- Backdrop inside a figure's helmet. It carries the inner head and a night-light board, and spreads the light round the head.
- Datum in mm: helmet centre, y behind the seam, z up.
- Helmet: inside radius 49.3, ear flats inside at x ±47.2. Its halves clamp whatever lies between y 1.6 and 3.2, by three 2.2 screws at radius 44.6: on top, and 40° below the horizontal at each side.
- Head: about 45 g, 64 wide, 18 deep behind the seam, centre z −7. Three posts end at y 27, at x, z (±19.5, −7) and (0, 14), for 2.2 screws from behind.
- Light board: 30 across, back at y 26.2, screws at (0, 3.5) and (0, −17.5), shining forward.
- Leads run down to the neck, below the head.
- Indoors; 100,000 a year.

Light has to come round the head from behind, so the liner is a white bowl that reflects it. It is 72.4 mm wide and 35 mm deep, which leaves 2.6 mm between its wall and the head at each side, and room for the board behind it.

A flat flange, 97.8 mm in diameter and 1.6 mm thick, runs round the bowl's top and sides. The helmet's halves clamp it, and its holes let their three screws through, so it needs no fastening of its own. Flats at the sides keep it clear of the ears.

Three wells sink into the bowl's back to y 27. They meet the head's posts, and they bring the screw heads within reach before the helmet is closed. Two bosses hold the light board.

The bowl stops at z −23, and the leads drop through the gap. ABS, injection moulded along y, with 1.6 mm walls.

The part in build123d (millimetres):

```python
"""Helmet liner. A bowl behind the head, whose flange is clamped between the helmet's halves."""

import math
from build123d import *

FRONT, REAR = -1, 1
HANDS = (1, -1)  # the figure's left side, then its right
DRAFT, POST_DRAFT, SHUT_OFF = 1.0, 0.8, 3.0  # the last where steel shuts on steel
SLOPE = math.tan(math.radians(DRAFT))
WALL = 2.2
LIP_HIGH = 1.6
BOARD = 1.2
SHORT = 6.5
PILOT = 1.85
CLEAR = 2.5
BOSS = 4.8
WELL, WELL_WALL, WELL_FLOOR = 4.8, 1.3, 1.8
HEAD = (0, -7, 0, 32, 31.5, 18, 32.6, 32.1, 1.6, 1.65)  # about the helmet's centre
BOWL = (0, -7, 0, 36.2, 0, 35, 46, 38, 0.9, 1.45)  # the liner behind the head
HELMET_R = 51.5
EAR_FLAT = 49.4
HELMET_SCREWS = [(44.6 * math.cos(math.radians(a)), 44.6 * math.sin(math.radians(a))) for a in (90, -40, -140)]
LINER_WALL, HOOD_Z = 1.6, -23  # the liner is open below this height, for the leads
LINER_SCREWS, LINER_SCREW_Y = [(19.5, HEAD[1]), (-19.5, HEAD[1]), (0, 14)], 27
LIGHT_Y = 25
LIGHT_SCREWS = [(0, HEAD[1] + way * 10.5) for way in (1, -1)]


def egg(size, sides, wall=0.0, hand=1, y=0.0, slope=0.0):
    """A rounded body of conic sections, widest on the seam: its front half, its rear half or both, less a wall all round; slope adds draft to a boxy one."""
    x, z, lean, wide, front, rear, up, down, plan, rise = size
    corner = ((1, 0), (1, 1), (0, 1))
    weights = [[u * v for v in (1, plan, 1)] for u in (1, rise, 1)]
    quarters = [(way * (wide - wall), high) for way in (1, -1) for high in (up - wall, wall - down)]
    depths = [side * ((rear if side == REAR else front) - wall) for side in sides]
    faces = [Face.make_bezier_surface([[(a * r * p * (1 - abs(b / a) * q * slope), b * r * q, c * h * (1 - abs(b / c) * r * q * slope)) for p, q in corner] for r, h in corner], weights)
             for a, c in quarters for b in depths]
    if len(sides) == 1:
        faces.append(Face(Wire([Edge.make_bezier(*[(a * r, 0, c * h) for r, h in corner], weights=[1, rise, 1]) for a, c in quarters])))
    return Solid(Shell(faces)).fix().moved(Location((hand * x, y, z), (0, -hand * lean, 0)))


def beyond(point, normal):
    """All that lies on the side of a plane to which its normal points."""
    return Solid.make_box(400, 400, 200, Plane(point, z_dir=normal)).moved(Location(Plane(point, z_dir=normal).from_local_coords((-200, -200, 0)) - Vector(point)))


def past(y, side):
    return beyond((0, y, 0), (0, side, 0))


def level(z, side, up, draft=DRAFT):
    """All above (up = 1) or below (-1) a level that has draft away from the seam."""
    return beyond((0, 0, z), (0, side * math.tan(math.radians(draft)), up))


def post(x, z, tip, root, d, draft=POST_DRAFT):
    """A round post or hole along y: d across at its tip, and wider toward its root."""
    plane, high = Plane((x, tip, z), x_dir=(0, 0, 1), z_dir=(0, root - tip, 0)), abs(root - tip)
    if not draft:
        return Solid.make_cylinder(d / 2, high, plane)
    return Solid.make_cone(d / 2, d / 2 + high * math.tan(math.radians(draft)), high, plane)


def pilot(x, z, mouth, floor):
    """The drafted hole in a boss, in which a screw forms its thread."""
    return post(x, z, floor, mouth, PILOT - 2 * abs(floor - mouth) * math.tan(math.radians(POST_DRAFT)))


def well(x, z, y, far, more=0.0):
    """The counterbore for a screw whose boss ends at y, widened and deepened by more."""
    return post(x, z, y + WELL_FLOOR * (1 - more / WELL_WALL), far, WELL + 2 * more)


def side_flats(x, side):
    """What lies outside a pair of drafted flats, such as those under the ears."""
    return [beyond((hand * x, 0, 0), (hand, side * SLOPE, 0)) for hand in HANDS]


def liner_wells(more=0.0):
    return [well(x, z, LINER_SCREW_Y, 40, more) for x, z in LINER_SCREWS]


with BuildPart() as liner:
    add(post(0, 0, LIP_HIGH + LINER_WALL, LIP_HIGH, 2 * (HELMET_R - WALL - 0.4), 0))
    add(egg(BOWL, (REAR,)).cut(past(LIP_HIGH + 0.5, FRONT), level(HOOD_Z, REAR, -1, SHUT_OFF)))
    add(egg(BOWL, (REAR,), LINER_WALL), mode=Mode.SUBTRACT)
    add([*side_flats(EAR_FLAT - WALL - 0.7, REAR), level(HOOD_Z - 12, REAR, -1)], mode=Mode.SUBTRACT)
    core = egg(BOWL, (REAR,), LINER_WALL / 2)
    add([boss & core for boss in liner_wells(WELL_WALL) + [post(x, z, LIGHT_Y + BOARD, 40, BOSS) for x, z in LIGHT_SCREWS]])
    add(liner_wells() + [post(x, z, LINER_SCREW_Y, LINER_SCREW_Y + 3, CLEAR, 0) for x, z in LINER_SCREWS], mode=Mode.SUBTRACT)
    add([pilot(x, z, LIGHT_Y + BOARD, LIGHT_Y + SHORT + 0.8) for x, z in LIGHT_SCREWS], mode=Mode.SUBTRACT)
    add([post(x, z, 0, 5, CLEAR, 0) for x, z in HELMET_SCREWS], mode=Mode.SUBTRACT)

result = liner.part
```
